Stopper for the filler of a small water tank that clips under a robot mop. The owner opens it before nearly every run, often with wet fingers, and must not be able to lose it.

The filler is a 12 mm hole in a 1.8 mm plastic wall. Round it lies a recess 2 mm deep and 24 mm across, and nothing may stand above the recess, since the tank's top lies flat against the robot. To one side the recess runs on, 13 mm wide, to 22 mm from the hole's centre, where it opens over a finger scoop. To the other side it runs on, 5 mm wide, to a round pocket 8 mm across, 26 mm from the centre, with a blind hole 3 mm across and 3.5 mm deep in its floor.

A pump slowly draws the tank empty, so air has to get in. Tap water, perhaps with a mild cleaner. We need 100,000 a year.

One soft piece can be stopper, handle, leash and vent at once. Silicone stays supple in water and cleaner and bends thousands of times; compression moulding suits it.

The stem is 12.24 mm across, so the 12 mm hole squeezes it by 0.12 mm all round. Below the 1.8 mm wall a bead stands out another 0.25 mm and catches under the rim. The stem is hollow from below, which lets it fold inward when it is peeled out, and it tapers at its tip to find the hole.

The head is 19 mm across and 1.8 mm thick, just under the recess's depth. A tab, 12 mm wide, reaches 21.5 mm from the centre and ends over the scoop, where a wet finger can lift it.

On the other side a strip, 4 mm wide and only 1.2 mm thick so that it bends easily, leads to a neck with a barb. A plain 3.4 mm stud pressed into the 3 mm blind hole wouldn't keep the plug from being lost: a pull thins it, and at about 4 N (silicone of 2 MPa, stretched by 28%, over 7 mm²) its squeeze is gone and it slips out. Nor would it go fully home: it has 27 mm³ of silicone, which doesn't compress, for a hole of 25 mm³, so the pad over it would stand about 0.2 mm above the recess.

The designer of the tank's top is therefore asked to run the 3 mm hole right through a 1.8 mm wall. The neck, 3.2 mm across and 1.8 mm long, is squeezed by 0.1 mm all round, which keeps the water in, and its surplus can move down. Below the wall the barb is 5 mm across. To slip back into the hole it must stretch to 2.8 times its length, which takes 1.8 mJ for each mm³ of this silicone; over the hole's 7 mm² that is about 13 N, before friction, and by then the strip is stretched fourfold. A harder pull can still free it or tear the strip.

The barb tapers over 4 mm to a tail, 2.6 mm across and 8 mm long, by which it is drawn through, wetted, before the tank is closed. The tail stays on: it ends 12.6 mm below the wall, where the tank is 20 mm deep.

A 1.3 mm hole through the head lets air in. A full tank held upside down will drip through it.

CAD program (build123d, mm):

```python
"""Fill plug. It is peeled out by its tab, and tethered by a barb under the tank's wall. A bead catches under the filler's rim; the hole is the tank's vent.
The z axis runs up through the filler's centre, z = 31 is the tank's top, and the tab points to +x."""

from math import acos, cos, pi, sin
from build123d import *

RECESS_Z = 31
PLUG_TAB = (21.5, 12)
PLUG_TETHER = (-26, 7, 3)
FILLER_D = (12, 24)
SIDES = (1, -1)
CUT = Mode.SUBTRACT


def outline(*corners):
    """A sketch through corners (x, y), or (x, y, radius) where they are rounded."""
    face = Face(Wire.make_polygon([c[:2] for c in corners]))
    for x, y, r in (c for c in corners if len(c) > 2 and c[2]):
        face = face.fillet_2d(r, [face.vertices().sort_by_distance((x, y, 0))[0]])
    return face


def oblong(x0, x1, y0, y1, r=0):
    return outline((x0, y0, r), (x1, y0, r), (x1, y1, r), (x0, y1, r))


def lobes(*circles):
    """The outline round circles (x, radius) on the x axis."""
    turns = [acos((r - s) / (b - a)) for (a, r), (b, s) in zip(circles, circles[1:])]
    spot = lambda k, t, way: (circles[k][0] + circles[k][1] * cos(t), way * circles[k][1] * sin(t))
    edges = [Edge.make_three_point_arc(spot(k, turns[k], 1), spot(k, t, 1), spot(k, turns[k], -1)) for k, t in ((0, pi), (-1, 0))]
    for way in SIDES:
        edges += [Edge.make_line(spot(k, t, way), spot(k + 1, t, way)) for k, t in enumerate(turns)]
        edges += [Edge.make_three_point_arc(*(spot(k + 1, t, way) for t in (a, (a + b) / 2, b))) for k, (a, b) in enumerate(zip(turns, turns[1:]))]
    return Face(Wire(edges))


def prism(sketch, z0, z1, taper=0):
    """A sketch extruded from z0, where it has its size, to z1; its sides lean in by the taper."""
    solid = Solid.extrude(sketch.moved(Location((0, 0, z0))), (0, 0, z1 - z0))
    if not taper:
        return solid
    sides = [f for f in solid.faces() if abs(f.normal_at().Z) < 0.01]
    return solid.draft(sides, Plane((0, 0, z0), z_dir=(0, 0, z1 - z0)), taper)


def turned(*profile):
    """A profile of (radius, z) revolved about z; its seam lies on +y."""
    return Solid.revolve(Plane.YZ * outline(*profile), 360, Axis.Z)


def disc(d, z0, z1, bore=0):
    return turned((bore / 2, z0), (d / 2, z0), (d / 2, z1), (bore / 2, z1))


def plug_outline(gap=0):
    """Button, tether and pull tab, about the filler's middle."""
    (reach, wide), (far, button, _) = PLUG_TAB, PLUG_TETHER
    return [lobes((far, button / 2 + gap), (far + 1, button / 2 + gap)), oblong(far, 0, -2 - gap, 2 + gap), oblong(0, reach + gap, -wide / 2 - gap, wide / 2 + gap, 3 + gap)]


seat, r, (far, _, hole) = RECESS_Z - 2, FILLER_D[0] / 2 + 0.12, PLUG_TETHER
with BuildPart() as plug:
    add([prism(part, seat, seat + high) for part, high in zip(plug_outline(), (1.8, 1.2, 1.8))])
    add(turned((0, seat + 1.8), (9.4, seat + 1.8), (9.5, seat), (r, seat), (r, seat - 1.9), (r + 0.25, seat - 2.3), (r - 0.6, seat - 5), (4.4, seat - 5), (4.3, seat), (0, seat)))
    add(Pos(far, 0) * turned((0, seat), (hole / 2 + 0.1, seat), (hole / 2 + 0.1, seat - 1.8), (hole / 2 + 1, seat - 1.8), (hole / 2 + 1, seat - 2.4),
                             (hole / 2 - 0.2, seat - 6.4), (hole / 2 - 0.2, seat - 14.4), (0, seat - 14.4)))  # neck, barb, and the tail that draws them through the wall
    add(disc(1.3, seat, RECESS_Z), mode=CUT)

result = plug.part
```
